Loose wires pass through a robot joint and twist by up to a whole turn, and they must not touch the motor shaft, which spins at 3,030 rpm in the same place with a 20 mm bore. The part that shields them turns with the output flange: from the flange's inner face as zero it is held in a 15 mm bore that reaches back to −5.4 mm, carries a rubber grommet for a 15 mm tube on the 8 mm beyond that, runs in a ball bearing of 15 mm bore at 90.8 to 94.8 mm, and carries an encoder ring of 15 mm bore at its far end, 105.6 mm. The wires should have as much room as possible, the loads are only their drag and the bearing's, and 9,000 are made each year.

With next to no load, room sets the sizes. Drawn 6061-T6 tube of 17 mm outside and 13 mm inside leaves 1.5 mm to the spinning shaft. Both ends are turned down to 15 mm, where 1 mm of wall remains.

The flange end is 14.96 mm, which leaves a thin gap for adhesive, and its shoulder sets the tube's depth against the flange. The other end is 14.99 mm, a close slide fit for bearing and encoder ring. Its shoulder stops 0.5 mm short of the bearing, so the flange alone places the tube lengthwise and the bearing is not pushed.

The finished tube is 119 mm long. Since its thickest part is 17 mm, it goes in through the motor shaft from the flange side. The ends are chamfered by 0.25 mm.

The part in build123d (millimetres):

```python
"""Large cable tube. z points from the flange to the encoder ring, and z = 0 lies 62.6 above the flange's inner face."""

from functools import cache
from build123d import *

class Sizes:
    """A named set of sizes."""

    def __init__(self, **sizes):
        self.__dict__.update(sizes)


SLIP = 0.02
SNUG = 0.005
LARGE_SEAM = Sizes(R=57, lip=11, bore=51.5, wall=7, screw=(4, 10))
LARGE_BUS = ("+48V", "GND", "+48V", "BUS_A", "GND", "+48V", "GND", "BUS_B")
LARGE = Sizes(
    name="Large", seam=LARGE_SEAM, R=57, front=-64, mouth=-69, neck=71, blend=20, wall=2.7,
    rim=43, slope=17, top=71, skirt=55.5, skirt_draft=5, edge=9, bead=56,
    cap_circle=49, cap_screws={90: 25, 180: 40, 270: 25, 0: 10},  # angle: screw length
    web=4.5, hub_drop=6, rib=7, window=(32, -8, 44), notch=18, post_circle=43, posts=(45, 135, 225, 315),
    gear_r=55, gear_back=-24, brim=3.3, race_front=-45, gear_face=-58, ring_r=42.5, cup_r=31.5,
    gear_circle=51, gear_angles=range(15, 360, 30), gear_screw=(4, 30), ring_circle=38.5, ring_screws=16, ring_screw=(4, 16),
    flange_web=10, collar=53, tube=(6.5, 8.5), tube_bearing=(7.5, 10.5, 4), bearing=(15, 21, 7), inner_ring=16.9, seal=(15, 18.5, 4), nose_seal=(13, 17, 4), land=1.5,
    shaft_bore=10, shaft_end=13, flats=12, press=0.02, clip=(12.45, 1.2), stator=(25, 38), stack=(-14, 12), winding=4, yoke=2.9, slots=18, rotor=(16.5, 24.5), poles=16,
    can_top=19.5, deck=23, star=29, arms=6, encoder=20, nonius=22.25, reader=18.4, brake_angle=157.5, preload=180,
    lining=20, shim=18.5, disc_spring=Sizes(thick=0.55, free=1.4, fitted=0.7, force=154), guide=18, nose=8,
    board_r=48.5, plug="MR30", plug_h=18, bus=LARGE_BUS, bundle=1.85, loops=(44, 44),
    neck_plug=(19.5, 25), shaft_plug=(2, 29), wrist_plug=(-12.5, 27), motor_plug=(0, -36.5),
    gauge="AWG22", motor_gauge="AWG16", bus_amps=12, motor_amps=9, rated=120, peak=150)  # the motor's 1.5 N m at 101:1 and 80%
SHAFT_TOP = 9.2
TUBE_TOP = 20


def outline(points, plane=Plane.XY):
    """A sketch through corners (u, v), or (u, v, c): a chamfer of c, or a fillet of -c."""
    corners, rounds = [], []
    for before, here, after in zip(points[-1:] + points[:-1], points, points[1:] + points[:1]):
        at, size = Vector(here[:2]), here[2] if len(here) > 2 else 0
        if size > 0:
            corners += [at + (Vector(p[:2]) - at).normalized() * size for p in (before, after)]
        else:
            corners.append(at)
        if size < 0:
            rounds.append((at, -size))
    if sum(a.cross(b).Z for a, b in zip(corners, corners[1:] + corners[:1])) < 0:
        corners.reverse()
    with BuildSketch(plane) as sketch:
        Polygon(*corners, align=None)
        for at, radius in rounds:
            fillet(sketch.vertices().sort_by_distance(at)[0], radius)
    return sketch.sketch


def half_section(*points):
    """The sketch of a round piece: corners (radius, z)."""
    return outline(list(points), Plane.XZ)


def tube_end(m):
    return m.gear_face - m.flange_web - m.nose


def tube_shoulders(m):
    return m.gear_face - m.nose_seal[2] - 0.6, m.deck + SHAFT_TOP - m.tube_bearing[2] - 0.5


@cache
def make_cable_tube(m):
    """It turns with the output and shields the wires from the motor shaft. Its free end runs in a ball bearing and carries the output encoder's ring."""
    (inner, outer), (foot, head), end, top = m.tube, tube_shoulders(m), tube_end(m), m.deck + TUBE_TOP
    seat, journal = m.tube_bearing[0] - SLIP, m.tube_bearing[0] - SNUG
    with BuildPart() as tube:
        revolve(half_section((inner, end, 0.25), (seat, end, 0.25), (seat, foot), (outer, foot), (outer, head), (journal, head),
                             (journal, top, 0.25), (inner, top, 0.25)), Axis.Z)
    return tube.part


result = make_cable_tube(LARGE)
```
